The piston drives a gripper's rod in a hard-coated 40 mm bore, at up to 7 bar and without oil. Measure from its rod-side face, rearward.

- Rod: 12.66 mm, entering 14 mm, with an M6 thread in its end.
- Rear cap: 33 mm across, with a 28 mm recess 1.5 mm deep; its rim lies at 21.15 mm. An M6 countersunk screw through cap and piston pulls all three together with about 8 kN.
- Magnet ring: 38 × 28 × 4 mm, brittle, held just ahead of the cap's rim.
- Seals: O-rings 34 × 3 for the bore and 12.5 × 1.5 for the rod.
- Guide ring: split PTFE, 5.4 × 1.55 mm, carrying up to 520 N sideways.

The front face stops on a 25 mm ring with 880 N. We build 500 a year.

Turned from 6061-T6 and hard anodised, the piston keeps the moving mass low. The skirt is 39.5 mm, so the PTFE ring guides it and no metal touches the bore. At 520 N it bears 520 / (40 × 5.4) = 2.4 MPa.

The 34.65 mm seal groove squeezes the 3 mm cord by about 11%, light enough for air. It lies ahead of the guide ring, and both fit in a body 17 mm long.

Behind the body a 27.85 mm spigot carries the magnet and runs on to 22.65 mm, where it meets the floor of the cap's recess. The screw's pull goes through the spigot, and the magnet keeps 0.15 mm of play, so it is never squeezed.

The rod sits in a 12.72 mm socket, 14 mm deep, which centres it. A groove halfway down holds the small O-ring and stops air leaking along the screw. Beyond the socket 8.65 mm of metal takes the clamp load.

The part in FreeCAD (millimetres):

```python
"""Piston. The rod side on z = 0, the magnet's seat toward -z."""

import FreeCAD as App
import Part
from FreeCAD import Vector

CHAMFER = 0.5
M6_CLEAR = 6.6
BORE = 40
PISTON_BODY_L = 17
PISTON_PLAY = 0.5
PISTON_RING_AT, PISTON_GROOVE_D, PISTON_GROOVE_W = 5, 34.65, 4  # 11 to 12% squeeze, for air
BAND_AT = 12.2
BAND_GROOVE_D = 36.8
BAND_GROOVE_W = 5.6
MAGNET_BORE = 28
MAGNET_W = 4
MAGNET_PLAY = 0.15
CAP_RECESS = 1.5
SOCKET_D, SOCKET_DEPTH = 12.72, 14
SOCKET_RING_AT, SOCKET_GROOVE_D, SOCKET_GROOVE_W = 8, 15.05, 2
CAP_AT = PISTON_BODY_L + MAGNET_W + MAGNET_PLAY


def revolved(*outline):
    """A solid of revolution about z, from (radius, z) corners."""
    points = [Vector(r, 0, z) for r, z in outline]
    face = Part.Face(Part.makePolygon(points + points[:1]))
    return face.revolve(Vector(0, 0, 0), Vector(0, 0, 1), 360)


def piston_outlines():
    """(radius, z) of the skirt from the rod side, of the magnet's seat from the rear, and of the rod's socket."""
    skirt, seat, socket = (BORE - PISTON_PLAY) / 2, (MAGNET_BORE - MAGNET_PLAY) / 2, SOCKET_D / 2
    end = -CAP_AT - CAP_RECESS
    front = [(skirt - CHAMFER, 0), (skirt, -CHAMFER)]
    rear = [(seat - CHAMFER, end), (seat, end + CHAMFER), (seat, -PISTON_BODY_L), (skirt - CHAMFER, -PISTON_BODY_L),
            (skirt, CHAMFER - PISTON_BODY_L)]
    bore = [(socket + CHAMFER, 0), (socket, -CHAMFER), (socket, -SOCKET_DEPTH)]
    return front, rear, bore


def outer_groove(at, diameter, width):
    """The ring to cut for a groove around the skirt, centred on z = -at."""
    base = Vector(0, 0, -at - width / 2)
    return Part.makeCylinder(BORE, width, base).cut(Part.makeCylinder(diameter / 2, width, base))


front, rear, bore = piston_outlines()
piston = revolved(*front, *reversed(rear), (M6_CLEAR / 2, -CAP_AT - CAP_RECESS), (M6_CLEAR / 2, -SOCKET_DEPTH), *reversed(bore))
piston = piston.cut(outer_groove(PISTON_RING_AT, PISTON_GROOVE_D, PISTON_GROOVE_W))
piston = piston.cut(outer_groove(BAND_AT, BAND_GROOVE_D, BAND_GROOVE_W))
piston = piston.cut(Part.makeCylinder(SOCKET_GROOVE_D / 2, SOCKET_GROOVE_W,
                                      Vector(0, 0, -SOCKET_RING_AT - SOCKET_GROOVE_W / 2)))

result = piston
Part.show(result)
```
